A sack gripper has a top plate, which hangs from the robot, and a frame plate 152 mm below it that carries the jaws. Two upright plates join them, one at each end. Please design one plate that fits both ends; 300 a year.

The top plate is 220 mm wide. Both horizontal plates have clearance holes for M8 screws at the upright's middle and 85 mm to either side.

One upright also carries a valve block, the other a junction box. Each has a foot of up to 50 x 80 mm with two M6 threads 50 mm apart, one above the other, and belongs near one edge. An air filter with a hollow M12 stud goes near the other edge.

With a sack at 1.5 g the pair lifts about 1.4 kN. Each gram counts against the robot's payload.

0.7 kN a plate is next to nothing, so screws, not strength, set the thickness. The M8 threads must go into the plate's edges. In 20 mm they leave 6 mm of metal on each side.

I use 6061-T6 plate, laser-cut to 220 x 152 mm. Three M8 holes, 18 mm deep, are tapped in the upper edge and three in the lower. A window of 90 x 96 mm takes out almost half a kilogram. The two legs beside it are 65 mm wide, and even there the pull is only 0.3 MPa.

The legs also serve as mounting walls. One has two 6.6 mm holes for valve block or junction box, 80 mm from the middle. The other has an M12 thread for the filter's stud. Both plates get all the holes, so the shop keeps one piece, and the spare thread at the junction box's end does no harm.

The model, in CadQuery:

```python
"""End plate, drawn lying flat: y is up in the gripper, and z runs through the thickness."""

import math
import cadquery as cq


def tap_drill(d):
    return round(d - PITCH[d] + 0.01, 1)


PITCH = {3: 0.5, 4: 0.7, 5: 0.8, 6: 1, 8: 1.25, 10: 1.5, 12: 1.75, 16: 2, 20: 2.5}
CLEAR = {3: 3.4, 4: 4.5, 5: 5.5, 6: 6.6, 8: 9, 10: 11, 12: 13.5, 16: 17.5, 20: 22}
GRIP_PLATE = 20
TOP_PLATE = (450, 220)
END_PLATE_H, END_WINDOW = 152, (90, 96)
END_SCREWS = (-85, 0, 85)
VALVE_SCREWS = [(-80, -25), (-80, 25)]  # on the end plates, from their middle
FILTER_SPOT = (75, 20)


def tapped_hole(d, depth, point=140):
    """The room of a blind tapped hole in the middle of the top edge; point is the drill's angle."""
    core = tap_drill(d) / 2
    drill_depth = depth + 3 * PITCH[d]
    tip = drill_depth + core / math.tan(math.radians(point / 2))
    return (
        cq.Workplane("XY", origin=(0, END_PLATE_H / 2, GRIP_PLATE / 2))
        .polyline([(0, 0), (d / 2, 0), (d / 2, -depth), (core, -depth), (core, -drill_depth), (0, -tip)])
        .close()
        .revolve(360, (0, 0, 0), (0, 1, 0))
    )


window = (
    cq.Workplane("XY")
    .box(*END_WINDOW, GRIP_PLATE, centered=(True, True, False))
    .edges("|Z")
    .fillet(12)
)

result = (
    cq.Workplane("XY")
    .box(TOP_PLATE[1], END_PLATE_H, GRIP_PLATE, centered=(True, True, False))
    .cut(window)
    .faces(">Z")
    .workplane(origin=(0, 0, 0))
    .pushPoints(VALVE_SCREWS)
    .hole(CLEAR[6])
    .faces(">Z")
    .workplane(origin=(0, 0, 0))
    .pushPoints([FILTER_SPOT])
    .hole(12)
)

screw_hole = tapped_hole(8, 18)
for x in END_SCREWS:
    tool = screw_hole.translate((x, 0, 0))
    result = result.cut(tool).cut(tool.mirror("XZ"))
```
